- Shields a motor's leads where they run along the top of a quadcopter's arm, from propeller strikes and grass.
- Distances run along the arm from the craft's centre.
- Arm: flat top, 10.6 wide for most of the run.
- Leads: three, 1.7 thick, side by side at 1.8 pitch, lying on the arm.
- Inner neighbour: a clamp plate that ends at 43.
- Outer neighbour: a spinning motor bell whose edge is at 101.
- It must come off by hand when an arm is changed.
- 6,000 a year, at the lowest price that works.

The leads run straight, so one constant section does the job. The cover is an ABS channel, bought as profile and sawn to length, which leaves a single saw cut as the work on each piece.

It is 54 mm long, from 45 to 99, and so stands 2 mm clear of both the clamp plate and the bell. Outside it matches the arm's 10.6 mm, so no edge overhangs to catch grass. Inside it is 7.6 mm wide and 2.4 mm high. The three leads take 5.3 mm side by side and have about 1 mm spare at each edge.

The side walls are 1.5 mm thick, because their feet are also the bonding faces: adhesive tape holds them and peels off when the arm is changed. The roof is 1 mm, and the upper corners are bevelled 0.7 mm.

The part in FreeCAD (millimetres):

```python
"""Wire cover."""

import FreeCAD as App
import Part
from FreeCAD import Vector

ARM_HALF = 5.3
COVER_FROM, COVER_TO, COVER_H, COVER_WALL, COVER_ROOF, COVER_BEVEL = 45, 99, 3.4, 1.5, 1, 0.7


def wire_cover_section():
    inner, roof = ARM_HALF - COVER_WALL, COVER_H - COVER_ROOF
    half = [(inner, roof), (inner, 0), (ARM_HALF, 0), (ARM_HALF, COVER_H - COVER_BEVEL), (ARM_HALF - COVER_BEVEL, COVER_H)]
    return [*half, *[(-y, z) for y, z in half[::-1]]]


points = [Vector(COVER_FROM, y, z) for y, z in wire_cover_section()]
section = Part.Face(Part.makePolygon([*points, points[0]]))
cover = section.extrude(Vector(COVER_TO - COVER_FROM, 0, 0))

result = cover
Part.show(result)
```
